Two plastic shells of a small boat meet in a level joint about 20 mm above the laden waterline. Keep spray and wake out of it. The joint is opened for service.

The joint's outer edge is a smooth closed curve, mirrored about x = 0, through (0, 0), (45, 1.5), (75, 4.5), (97, 10), (120, 15), (150, 13), (187, 8.5), (221, 5), (243, 27), (245, 130), (245, 240), (243, 320), (239, 390), (232, 450), (220, 510), (198, 570), (166, 617), (125, 651), (70, 673), (0, 680) mm.

A lip 3 mm high stands 14.2 mm inside that edge. Screw bosses reach 10.1 mm inside it and stop the two faces 4 mm apart. There are 28 screws in plastic; none should carry more than 30 N. Yearly need: 6,000.

The seal has to fill a 4 mm gap between uneven mouldings without loading the screws much. Solid rubber would push too hard, so I use closed-cell EPDM sponge, which also takes up no water.

The section is 4 mm wide, which fits the 4.1 mm between bosses and lip. It is 5.5 mm high, so the bosses stop it at 1.5 mm of squeeze, or 27%. It pushes with about 0.3 N/mm: over roughly 2,010 mm and 28 screws, that is 22 N a screw on average. The screws at the stern's two corners carry the most, about 80 mm of ring each: 24 N, within the 30 N allowed.

The ring is moulded to the joint's outline in a groove under a flat plate. It has no butt joint to leak, and it lies against the lip without being stretched round the waves of the stern. A ring cut from sheet would waste nearly the whole 490 x 680 mm blank.

The model, in build123d:

```python
"""Rim gasket. Closed-cell sponge round the hull's lip; it pushes about 0.3 N a mm, on average 22 N a screw and at most 24 N"""

from functools import cache
from build123d import *

STERN_EDGE = [(0, 0), (45, 1.5), (75, 4.5), (97, 10), (120, 15), (150, 13), (187, 8.5), (221, 5)]
SIDE_EDGE = [(243, 27), (245, 130), (245, 240), (243, 320), (239, 390), (232, 450), (220, 510), (198, 570), (166, 617), (125, 651), (70, 673), (0, 680)]  # bow
LIP_IN = 14.2
CORD_W, CORD_H = 4, 5.5  # rim gasket, squeezed 1.5


def steps(first, last, count):
    return [first + (last - first) * k / count for k in range(count + 1)]


def mirrored(points):
    return [(-p[0], *p[1:]) for p in points]


@cache
def rim_edges():
    """Stern, starboard corner and starboard side of the flange's edge, anticlockwise."""
    stern = Edge.make_spline([Vector(p) for p in mirrored(STERN_EDGE[:0:-1]) + STERN_EDGE])
    side = Edge.make_spline([Vector(p) for p in SIDE_EDGE], tangents=[Vector(0.02, 1), Vector(-1, 0)])
    corner = Edge.make_spline([stern @ 1, side @ 0], tangents=[stern % 1 * 38, side % 0 * 38], parameters=[0, 1], scale=False)
    return stern, corner, side


def inward(edge, t, inset):
    return edge @ t + Vector(0, 0, 1).cross(edge % t) * inset


def rim_curve(edge, inset, z, count):
    points = [inward(edge, t, inset) + Vector(0, 0, z) for t in steps(0, 1, count)]
    ends = [(edge % t) * (a - b).length for t, a, b in ((0, *points[:2]), (1, *points[-2:]))]
    return Edge.make_spline(points, tangents=ends, parameters=list(range(count + 1)), scale=False)


@cache
def rim(inset, z):
    stern, corner, side = (rim_curve(edge, inset, z, count) for edge, count in zip(rim_edges(), (20, 4, 20)))
    return Wire([stern, corner, side, side.mirror(Plane.YZ), corner.mirror(Plane.YZ)])


def rim_plate(*levels):
    """A plate with the flange's outline, through (inset, z) pairs."""
    return Solid.make_loft([rim(*pair) for pair in levels], ruled=True)


outer = LIP_IN - CORD_W
with BuildPart() as ring:
    add(rim_plate((outer, 0), (outer, CORD_H)))
    add(rim_plate((outer + CORD_W, -1), (outer + CORD_W, CORD_H + 1)), mode=Mode.SUBTRACT)

result = ring.part
```
